- Each finger of a three-finger gripper has one. It carries the slider's pull to the fingertip, and its inner side bears on the object held.
- Datum: the fingertip pin. The slider pin is parallel to it, 76.5 mm away; both are 8 mm.
- Fingertip: a 5 mm thick blade with an eye of 9.5 mm radius. Its pin is an M8 bolt with a 15 mm head, 21.6 mm long under it, the last 10 mm threaded. It screws into the fork's second cheek, and a 14 mm nut, 4 mm thick, is jammed on that cheek to lock it.
- Slider: a fork with a 5.6 mm gap and cheeks of 9.5 mm radius. Its floor is 11.5 mm from the pin.
- Both joints turn freely.
- Pull along the link: about 21 N in a hard squeeze, 51 N at full wrist effort, with three fingers sharing it.
- Objects are round, 15 to 75 mm across, and may be damp fruit.
- 60 a year.

The link has two jobs, so between its pins it widens into a paddle, 25 mm across and 5 mm thick. Its flat gripping face lies 10 mm inside the line of the pins. The bolt's head reaches only 7.5 mm, so the object meets the face and not the bolt.

At the fingertip it is a fork 16 mm wide with a 5.6 mm gap, which holds the pin on both sides and lets the blade turn freely. At the slider it is a 5 mm tongue with an eye of 9 mm radius, and stays at least 1.5 mm short of the slot's floor. The paddle narrows to this tongue about 11 mm before the pin, to stay out of the slider's cheeks.

A 51 N pull bends it most at the end of the fork's slot, where only 10.4 mm of its width is left, 5.3 mm thick. The pull runs 7.35 mm off the middle of that section and bends it with 51 × 7.35 / 48.7 = 7.7 MPa. PLA bears about 50 MPa, so the shape follows the grip and the print. It is printed in PLA on the gripping face, with the fork's cheeks upright. The pivots are drilled and the thread is chased afterwards.

The model, in FreeCAD:

```python
"""Inner link. The origin is in the fork's hole; the flat face that grips looks toward -z."""

import FreeCAD as App
import Part
from FreeCAD import Vector
import math

INNER_LINK = 76.5
THREAD, PITCH = 8, 1.25  # M8, ISO form: printed with its piece and then chased clean
CORE = 6.9
NUT_FORM = (7.34, 30)  # pitch diameter and flank angle of every inside thread: M8-6H
PIVOT_HOLE = 8.4  # in every tongue, drilled to size after printing
PILOT_HOLE = 8.2  # steadies a bolt in its fork, ahead of the thread
TONGUE, FORK = 5, 17
FORK_GAP = 5.6  # free joints: the bolt's head only just seats
LEAD_IN = 0.5
BOLT_LENGTH, THREAD_LENGTH = 21.6, 10  # the plain shank reaches through the tongue into the second cheek
PILOT_END = BOLT_LENGTH - THREAD_LENGTH + 1  # under the head: a tapped hole's thread starts clear of the bolt's run-out
MIDDLE_TURN = 95
EAR_BOSS = 0.5  # this link has no boss: here it only deepens the cut for the bolt
EYE_R = 9.5
MIDDLE_SLOT = 12
INNER_FORK, INNER_EYE_R = 16, 9
PADDLE_W, PADDLE_T, PADDLE_FACE = 25, 5, -10
PADDLE_X, PADDLE_RAKE = (14, 64), 28

ORIGIN, X, Y, Z = Vector(0, 0, 0), Vector(1, 0, 0), Vector(0, 1, 0), Vector(0, 0, 1)


def polar(a, r, angle):
    return a[0] + r * math.cos(math.radians(angle)), a[1] + r * math.sin(math.radians(angle))


def tan(degrees):
    return math.tan(math.radians(degrees))


def rounded(corners):
    """A face through corners (u, v, radius)."""
    points = [Vector(u, v, 0) for u, v, radius in corners]
    count = len(points)
    bends = []
    for i, (u, v, radius) in enumerate(corners):
        corner = points[i]
        if not radius:
            bends.append([corner])
            continue
        before = (points[i - 1] - corner).normalize()
        after = (points[(i + 1) % count] - corner).normalize()
        half_angle = before.getAngle(after) / 2
        reach = radius / math.tan(half_angle)
        middle = (before + after).normalize() * (radius / math.sin(half_angle) - radius)
        bends.append([corner + before * reach, corner + middle, corner + after * reach])
    edges = []
    for i, bend in enumerate(bends):
        if len(bend) == 3:
            edges.append(Part.Arc(*bend).toShape())
        edges.append(Part.LineSegment(bend[-1], bends[(i + 1) % count][0]).toShape())
    return Part.Face(Part.Wire(edges))


def both_sides(half):
    """Corners (x, half width, radius) and their mirror image about the x axis."""
    return half + [(x, -y, r) for x, y, r in reversed(half)]


def upright(shape):
    """A shape drawn in the XY plane, stood up in the XZ plane."""
    return shape.rotated(ORIGIN, X, 90)


def pivot_bore(x, z, width, d=PIVOT_HOLE):
    """A hole along y through a wall of that width, with a lead-in at each mouth."""
    r, half = d / 2, width / 2
    profile = rounded(both_sides([(0, half + 1, 0), (r + LEAD_IN + 1, half + 1, 0), (r, half - LEAD_IN, 0)]))
    return profile.revolve(ORIGIN, Y, 360).translated(Vector(x, 0, z))


def fork_mouth(x, z, eye, gap, facing=180):
    """The lead-in round the nose of a fork whose cheeks have the radius eye."""
    profile = rounded(both_sides([(eye - LEAD_IN - 0.2, gap / 2 - 0.2, 0), (eye + LEAD_IN, gap / 2 + 2 * LEAD_IN, 0)]))
    mouth = profile.revolve(ORIGIN, Y, 160)
    return mouth.rotated(ORIGIN, Y, -facing - 80).translated(Vector(x, 0, z))


def thread_groove():
    """One turn of the groove of a nut. It starts on +x at z = 0."""
    pitch_d, flank = NUT_FORM
    root, mouth = THREAD / 2 + 0.04, CORE / 2 - 0.04
    profile = upright(rounded(both_sides([(r, PITCH / 4 + way * abs(r - pitch_d / 2) * tan(flank), 0) for r, way in ((root, -1), (mouth, 1))])))
    helix = Part.makeHelix(PITCH, PITCH, THREAD / 2)
    return Part.Wire(helix).makePipeShell([profile.OuterWire], True, True)


def thread_turns(low, high):
    """The heights of a groove's turns that start between two heights, a whole number of pitches from 0."""
    return [k * PITCH for k in range(math.ceil(low / PITCH), math.floor(high / PITCH) + 1)]


def bolt_socket(mouth, floor):
    """The room for a bolt between two depths under its head: lead-in, pilot, thread and a pointed floor"""
    r, core, step = PILOT_HOLE / 2, CORE / 2, -PILOT_END
    profile = rounded([(0, 1 - mouth, 0), (r + LEAD_IN + 1, 1 - mouth, 0), (r, -mouth - LEAD_IN, 0), (r, step, 0),
                       (core, step + core - r, 0), (core, -floor, 0), (0, -floor - 0.3 * CORE, 0)])
    socket = upright(profile).revolve(ORIGIN, Z, 360)
    groove = thread_groove()
    for height in thread_turns(3 - floor, step):
        socket = socket.fuse(groove.translated(Vector(0, 0, height)))
    return socket


def fork_bore(place):
    """The way of a bolt through a fork: plain through the first cheek and 1.8 mm into the second, then threaded right out"""
    return bolt_socket(0, FORK + EAR_BOSS + 4 * PITCH).transformed(place.toMatrix())


MIDDLE_SEAT = App.Placement(Vector(0, INNER_FORK / 2, 0), App.Rotation(X, -90) * App.Rotation(Z, MIDDLE_TURN))

back, end, half = PADDLE_FACE + PADDLE_T, INNER_LINK + INNER_EYE_R, PADDLE_W / 2

# Side view, with the upper halves of the two eyes
side = rounded([(-EYE_R, 0, 0), (-EYE_R, PADDLE_FACE, EYE_R), (end, PADDLE_FACE, INNER_EYE_R), (end, 0, 0),
                (*polar((INNER_LINK, 0), INNER_EYE_R, 135), 0), (PADDLE_X[1] - PADDLE_T, back, 12), (EYE_R, back, 4), (EYE_R, 0, 0)])
link = side.translated(Vector(0, 0, -PADDLE_W)).extrude(Vector(0, 0, 2 * PADDLE_W))
for x, radius in ((0, EYE_R), (INNER_LINK, INNER_EYE_R)):
    link = link.fuse(Part.makeCylinder(radius, 2 * PADDLE_W, Vector(x, 0, -PADDLE_W), Z, 180))
link = upright(link.removeSplitter())

# Fork and paddle
plan = rounded(both_sides([(-2 * EYE_R, INNER_FORK / 2, 0), (PADDLE_X[0] - 1, INNER_FORK / 2, 1), (PADDLE_X[0], half, 3), (end + 1, half, 0)]))
link = link.common(plan.translated(Vector(0, 0, -2 * EYE_R)).extrude(Vector(0, 0, 4 * EYE_R)))
link = link.cut(Part.makeBox(2 * MIDDLE_SLOT, FORK_GAP, 4 * EYE_R, Vector(-MIDDLE_SLOT, -FORK_GAP / 2, -2 * EYE_R)))

# Raked shoulders down to the tongue
shoulders = rounded(both_sides([(-2 * EYE_R, half + 0.2, 0), (PADDLE_X[1], half + 0.2, 6), (PADDLE_X[1] + 1.5, TONGUE / 2, 3), (end + PADDLE_W, TONGUE / 2, 0)]))
rake = Vector(-tan(PADDLE_RAKE), 0, 1) * PADDLE_W
link = link.common(shoulders.translated(Vector(0, 0, PADDLE_FACE) - rake).extrude(rake * 2))
link = link.removeSplitter()

link = link.cut(fork_mouth(0, 0, EYE_R, FORK_GAP, facing=95))
link = link.cut(pivot_bore(INNER_LINK, 0, TONGUE))
link = link.cut(fork_bore(MIDDLE_SEAT))

result = link
Part.show(result)
```
